This crank turns the right hind leg of a walking toy. It carries the thigh, and also works a link that bends the hock.

Distances outward are from the toy's middle plane; positions are from the shaft's axis, with the thigh's pivot pointing straight back.
- Shaft: steel, 4 mm, knurled where the crank sits, ending at 22.4 mm outward. The gearbox leaves a 7.65 mm bore round it, from 16.4 to 20.8 mm.
- Body wall: its outer face is at 21 mm. An opening lets the part through.
- Thigh: bore 5.85 mm, from 26.5 to 31 mm, axis 8.5 mm back. It must be kept from sliding off.
- Link: bore 13.85 mm, from 23.8 to 26 mm, axis 5.8 mm back and 2.25 mm down.
- Load: 0.13 N m, and about 60 N across the thigh's bore.
- 50 rpm, greased or dry, indoors.
- Needed: 60,000 a year.

Two bearings with different centres must sit on one shaft, one behind the other. I stack them outward from the shaft, so everything moulds along one axis. Acetal suits both running faces and the press fit.

- **Hub:** 7.4 mm across, with a 3.94 mm bore that is pressed onto the shaft. The bore's floor at 22.4 mm sets the depth.
- **Web:** 2.2 mm thick, 0.3 mm clear of the body wall. It stands 1.3 mm out round the eccentric and keeps the link from moving inward.
- **Eccentric:** 13.6 mm across for the link, and slightly longer than the link is thick.
- **Pin:** 5.5 to 5.6 mm across, with a 1.8 mm pilot for a flanged screw that holds the thigh. At its root, 60 N × 2.45 mm gives about 9 MPa.

A 5 mm pocket from the inner side thins the eccentric's thickest part.

CAD program (CadQuery, mm):

```python
"""Right crank. Z runs outward from the toy's middle plane, along the shaft's axis; X points back and Y down."""

from math import acos, atan2, cos, degrees, dist, radians, sin, tan
import cadquery as cq

DRAFT, SEAT_DRAFT = 0.7, 0.6  # of posts and ribs, and of faces that locate or run
PILOT = 1.8
PRESS, LEAD_IN = 0.06, 0.3  # a knurled pin's grip in its hole, to which the knurl's ridges add; the chamfer at a bore's mouth
THROW = 8.5
ECCENTRIC, ECCENTRIC_ANGLE, ECCENTRIC_D = 3.5, -140, 13.6
JOURNAL = 5.6
CRANK_HUB, CRANK_WEB = 7.4, (4.5, ECCENTRIC_D / 2 + 1.3)  # the web's radii about the shaft and about the eccentric
CRANK_X = (16.6, 21.3, 23.5, 26.3, 31.2)  # hub, web, eccentric, journal, end
OUTPUT_END = 4
OUTPUT_X = (0.1, 12, 12.8, 22.4)  # along the shaft: its start, the two faces of its flange, and its end


def turned(point, angle):
    c, s = cos(radians(angle)), sin(radians(angle))
    return point[0] * c - point[1] * s, point[0] * s + point[1] * c


def plus(a, b):
    return a[0] + b[0], a[1] + b[1]


def heading(a, b):
    return degrees(atan2(b[1] - a[1], b[0] - a[0]))


ECCENTRIC_AT = plus((THROW, 0), turned((ECCENTRIC, 0), ECCENTRIC_ANGLE))  # on the crank


def post(at, d, z0, z1, draft=DRAFT):
    """A round post or hole along Z, d across at z0, that widens toward z1 by the draft."""
    high, start, way = abs(z1 - z0), cq.Vector(*at, z0), cq.Vector(0, 0, z1 - z0)
    if draft:
        solid = cq.Solid.makeCone(d / 2, d / 2 + high * tan(radians(draft)), high, start, way)
    else:
        solid = cq.Solid.makeCylinder(d / 2, high, start, way)
    return cq.Workplane(obj=solid)


def lever(circles, z0, z1):
    """A flat lever with the outline that a band takes round two circles (centre, radius)."""
    (a, r), (b, q) = circles
    way, spread = heading(a, b), degrees(acos((r - q) / dist(a, b)))

    def on(centre, radius, angle):
        return plus(centre, turned((radius, 0), way + angle))

    return (
        cq.Workplane("XY", origin=(0, 0, z0))
        .moveTo(*on(a, r, spread))
        .threePointArc(on(a, r, 180), on(a, r, -spread))
        .lineTo(*on(b, q, -spread))
        .threePointArc(on(b, q, 0), on(b, q, spread))
        .close()
        .extrude(z1 - z0)
    )


def pilot(at, mouth, end):
    return post(at, PILOT, mouth, end, -SEAT_DRAFT)


def make_left_crank():
    """It is pressed on until the shaft's end meets the floor of its bore."""
    hub, web, sheave, journal, end = CRANK_X
    return (
        lever([((0, 0), CRANK_WEB[0]), (ECCENTRIC_AT, CRANK_WEB[1])], web, sheave)
        .union(post((0, 0), CRANK_HUB, hub, web))
        .union(post(ECCENTRIC_AT, ECCENTRIC_D, sheave, journal, 0))
        .union(post((THROW, 0), JOURNAL - 0.1, end, journal, SEAT_DRAFT))
        .cut(post((0, 0), OUTPUT_END - PRESS, hub, OUTPUT_X[3], 0))
        .cut(pilot((THROW, 0), end, web))
        .cut(post(plus(ECCENTRIC_AT, (0.5, -2.5)), 5, journal - 2, web, 1))
        .faces("<Z").edges().chamfer(LEAD_IN)
    )


result = make_left_crank().mirror("XZ")
```
